- Holds a radar on the front crossbar of a drone's landing gear. One radar looks down, the other forward and 15 degrees up; the same part should serve both.
- Datum: axis of the crossbar, a 16 mm aluminium tube, at the middle of the mount.
- Radar: 95 g, back face 62 × 66 mm, with the long side along the bar, about 22 mm thick. Two M3 threads in its back, 28 mm apart along the bar and 4 mm off its centre. Its 3 mm cable leaves the back midway between the threads along the bar, 25 mm off the centre on the threads' side, and must stay free.
- A leg clamp begins 44 mm outboard of the datum.
- The aim is set once by hand and must survive 3 g landings.
- Spray, mud, washing.
- 6,000 a year.

Because the two radars differ only in angle, the mount is a slit collar that turns on the bar and is then pinched by one M3 screw. Glass-filled nylon keeps the aim stiff, and a mould parted through the web needs no slides.

At 3 g the radar weighs 2.8 N, about 39 mm from the bar, so it tries to turn the collar with 0.11 N m. A modest 200 N squeeze holds 2 × 0.15 × 200 N × 8 mm = 0.48 N m. The collar is 16 mm long with a 3 mm wall and a 1.6 mm slit.

The plate is 3.3 mm thick and 38 mm wide, its face 20 mm from the bar's axis. The radar's screws sit 28 mm to one side of that axis. On that side the plate ends at 42 mm; the cable's middle is at 49 mm, so 5.5 mm stays clear beside it. If the radar were centred on the bar, the tube would block the screwdriver. A web and a cross rib tie plate and collar together. The holes are drilled in a jig.

The part in CadQuery (millimetres):

```python
"""Radar mount. A slit collar on the crossbar with a plate for a radar; the radar looks along x."""

import math
import cadquery as cq

DRAFT = 0.6
M3_CLEAR = 3.4
BAR_D = 16
TEE_WALL = 3
SLIT = 1.6
EAR_T = 3.4
RADAR_OFF = 20
RADAR_SHIFT = 24
SIDES = (1, -1)


def tan(angle):
    return math.tan(math.radians(angle))


def slab(x0, x1, y0, y1, height, r=0):
    """A rectangle with corners of radius r, extruded up from the parting plane; it narrows by the draft."""
    outline = cq.Sketch().rect(x1 - x0, y1 - y0)
    if r:
        outline = outline.vertices().fillet(r).reset()
    return (
        cq.Workplane("XY", origin=((x0 + x1) / 2, (y0 + y1) / 2, 0))
        .placeSketch(outline)
        .extrude(height, taper=DRAFT)
    )


def peg(d, height, draft):
    """A round boss or hole of diameter d at the parting plane; it narrows by the draft, or widens if it is negative."""
    return cq.Workplane(obj=cq.Solid.makeCone(d / 2, d / 2 - height * tan(draft), height))


RADAR_SCREWS = [(RADAR_SHIFT + 4, side * 14) for side in SIDES]
MOUNT_W, MOUNT_PINCH = 38, -BAR_D / 2 - TEE_WALL - 3.6
drilled = True

web = (
    cq.Workplane("XY")
    .polyline([(0, -10), (RADAR_OFF - 2, -4), (RADAR_OFF - 2, RADAR_SHIFT + 14), (-2, 10)])
    .close()
    .extrude(2, taper=2)
)

# The slit is widest at the outside and narrows toward the parting plane
slit = (
    cq.Workplane(cq.Plane(origin=(-15, 0, 9), xDir=(1, 0, 0), normal=(0, 0, -1)))
    .rect(30, SLIT + 0.2)
    .extrude(9, taper=DRAFT)
)

# The half above the parting plane, then its mirror image
mount = (
    peg(BAR_D + 2 * TEE_WALL, 8, DRAFT)
    .union(slab(MOUNT_PINCH - 5, -9, -EAR_T - SLIT / 2, EAR_T + SLIT / 2, 14 / 2, r=1))
    .union(web)
    .union(slab(9, RADAR_OFF - 2, -1.6, 1.6, 15 / 2))
    .union(slab(RADAR_OFF - 3.3, RADAR_OFF, -6, RADAR_SHIFT + 18, MOUNT_W / 2, r=1))
    .cut(peg(BAR_D + 0.04, 9, -DRAFT))
    .cut(slit)
    .mirror("XY", union=True)
)

if drilled:
    pinch_hole = (
        cq.Workplane("XZ")
        .center(MOUNT_PINCH, 0)
        .circle(M3_CLEAR / 2)
        .extrude(9, both=True)
    )
    radar_holes = (
        cq.Workplane("YZ")
        .workplane(offset=RADAR_OFF - 5)
        .pushPoints(RADAR_SCREWS)
        .circle(M3_CLEAR / 2)
        .extrude(6)
    )
    mount = mount.cut(pinch_hole).cut(radar_holes)

result = mount
```
